Above the fuse door of a 10 kV cubicle, a fixed earthed panel must keep people away from the load switch while letting them see whether its three blades are open. From the cubicle's centreline and floor, the opening runs from 415 mm left to a steel jamb 290 mm right and from the door's upper edge at 1,330 mm, which must be overlapped, to the roof panel's flange at 1,955 mm; the blades stand 242 and 32 mm left and 178 mm right, about 465 mm behind the front, and meet their contacts at about 1,600 mm. The left side panel has screw holes at 1,385 and 1,885 mm, 15 mm back, the lower edge also carries a 3 kg insulating shield that reaches 480 mm inward, a 72 mm voltage indicator clips into 2 mm sheet, and 300 panels are made a year.

This is a large flat cover with two openings, so I laser-cut and fold it from 2 mm DC01. That thickness also suits the indicator's clips.

- **Outline:** 705 × 640 mm with 25 mm flanges all round. The lower edge lies at 1,315 mm, so the door overlaps it by 15 mm.
- **Window:** 400 × 160 mm, centred 32 mm left of the centreline, in line with the middle blade, at a height of 1,605 mm where blades and contacts meet. Four pilot holes around it hold a clear pane.
- **Indicator:** a 68 mm square cut-out above the window.
- **Lower flange:** three pilot holes take the shield. Its 30 N acts 244 mm behind the front, or 7.3 N·m. On a bend 693 mm long and 2 mm thick that gives about 16 MPa.
- **Left flange:** two pilot holes meet the side panel's screws. The right flange is welded to the jamb.

The model, in FreeCAD:

```python
"""Cubicle front.

The origin is the middle of the panel's outer face, 62.5 mm left of the cubicle's centreline
and 1,635 mm above its floor; x points right, y up and z out of the front.
"""

import FreeCAD as App
import Part
from FreeCAD import Vector


def span(size, middle=0):
    return middle - size / 2, middle + size / 2


def row(count, pitch, middle=0):
    return [middle + (k - (count - 1) / 2) * pitch for k in range(count)]


def grid(us, vs):
    return [(u, v) for u in us for v in vs]


def shifted(spots, u, v):
    return [(a + u, b + v) for a, b in spots]


THROUGH = (-4000, 4000)
BEND_R, CORNER_GAP = 4, 0.3  # of folded panels
SCREW_PILOT = 3.8
SHEET = 2  # thickness of the panel
PLATE_LAP = 25
CUBICLE_W = 830
CUBICLE_H = 1980
PANEL_FLANGE = 25
JAMB_LEFT = 290
FUSE_DOOR_TOP = 1330
FRONT_PANEL = ((-CUBICLE_W / 2, JAMB_LEFT), (FUSE_DOOR_TOP - 15, CUBICLE_H - PANEL_FLANGE))
WINDOW_PANE, WINDOW_AT, INDICATOR_AT = (400, 160), (30, -30), (30, 180)
SHIELD_SCREWS = row(3, 280)


def block(w, h, between, u=0, v=0):
    """A box centred on (u, v), between two heights."""
    low, high = between
    return Part.makeBox(w, h, high - low, Vector(u - w / 2, v - h / 2, low))


def round_topped(w, h, between, r):
    """A block with its two top edges along y rounded."""
    body = block(w, h, between)
    edges = [e for e in body.Edges
             if abs(e.CenterOfMass.z - between[1]) < 0.001 and abs(e.CenterOfMass.x) > 1]
    return body.makeFillet(r, edges)


def folded(size, other, depth, t):
    """A sheet with its face on z = 0 and a flange toward -z at each end of x."""
    outside = round_topped(size, other - 2 * (t + BEND_R), (-depth, 0), BEND_R + t)
    inside = round_topped(size - 2 * t, other, (-depth, -t), BEND_R)
    flanges = [block(t, other - 2 * (t + CORNER_GAP), (-depth, -(t + BEND_R + 1)), u)
               for u in span(size - t)]
    return outside.cut(inside).multiFuse(flanges)


def tray(w, h, depth, t):
    """A panel with its face on z = 0 and four flanges toward -z, which close at the corners behind a relief."""
    across = folded(w, h, depth, t)
    along = folded(h, w, depth, t).rotated(Vector(0, 0, 0), Vector(0, 0, 1), 90)
    return across.fuse(along).removeSplitter()


def lap_screws(opening):
    """The screws of a plate that laps an opening."""
    bays = 1 + opening[0] // 600
    return grid(row(bays + 1, (opening[0] + PLATE_LAP) / bays), span(opening[1] + PLATE_LAP))


def lapped_opening(opening, u, v, tapped):
    """The cutters for an opening and the screws around it."""
    window = block(*opening, THROUGH, u, v)
    corners = [e for e in window.Edges if abs(e.CenterOfMass.z) < 0.001]
    screws = [Part.makeCylinder(tapped / 2, THROUGH[1] - THROUGH[0], Vector(x, y, THROUGH[0]))
              for x, y in shifted(lap_screws(opening), u, v)]
    return [window.makeFillet(8, corners)] + screws


def extent(area):
    return tuple(b - a for a, b in area)


SCREW_LINE = -15  # behind a panel's face
FRONT_SCREWS = span(500)

w, h = extent(FRONT_PANEL)
panel = tray(w, h, PANEL_FLANGE, SHEET)

cutters = [Part.makeCylinder(SCREW_PILOT / 2, w, Vector(-w, y, SCREW_LINE), Vector(1, 0, 0))
           for y in FRONT_SCREWS]
cutters += [Part.makeCylinder(SCREW_PILOT / 2, h, Vector(x, 0, SCREW_LINE), Vector(0, -1, 0))
            for x in SHIELD_SCREWS]
cutters += lapped_opening(WINDOW_PANE, *WINDOW_AT, SCREW_PILOT)
cutters.append(block(68, 68, THROUGH, *INDICATOR_AT))  # cutout for a bezel of 72

result = panel.cut(cutters).removeSplitter()
Part.show(result)
```
